- Holds a self-aligning ball bearing on the end of a robot's drive axle, one at each end.
- All positions are from the outer face of the bearing's inner ring.
- Inner ring: 35 mm bore, 47 mm outside. The seal and the outer ring begin just beyond and must not be touched.
- Axle: 35 mm diameter, its end 0.5 mm inside the datum face, with an M10 thread in its centre.
- A sealing cap closes the housing. Its inside is 10 mm out at the tighter end.
- Load: up to 1.6 kN along the axle when the tyre scrubs sideways. The washer turns with the axle at 4 rpm.
- Sealed space, some damp.
- 800 a year.

With 10 mm under the cap, the screw's head decides the shape. A button head 5.5 mm high on a 7 mm disc would already foul the cap, so the head is sunk. The M10 cone goes 5.7 mm deep, and 7 mm of thickness leaves 1.3 mm of plain bore below it.

The outside is 45 mm. That laps the inner ring by 5 mm all round, yet stays 1 mm inside the ring's edge, clear of the seal. Because the axle stops 0.5 mm short, the washer clamps the ring and not the shaft.

It is turned from stainless bar: cone, bore and faces in simple cuts, with no plating to flake off into the bearing.

The model, in OpenSCAD:

```openscad
// End washer.

$fn = 96;

END_WASHER_T = 7;
END_WASHER_R = 22.5;
BORE_R = 5.5;
CHAMFER = 0.5;

END_WASHER_PROFILE = [
    [BORE_R, 0],
    [END_WASHER_R - CHAMFER, 0],
    [END_WASHER_R, CHAMFER],
    [END_WASHER_R, END_WASHER_T - CHAMFER],
    [END_WASHER_R - CHAMFER, END_WASHER_T],
    [11.2, END_WASHER_T],
    [BORE_R, END_WASHER_T - 5.7]
];  // ISO 10642 M10 countersink

rotate_extrude()
    polygon(END_WASHER_PROFILE);
```
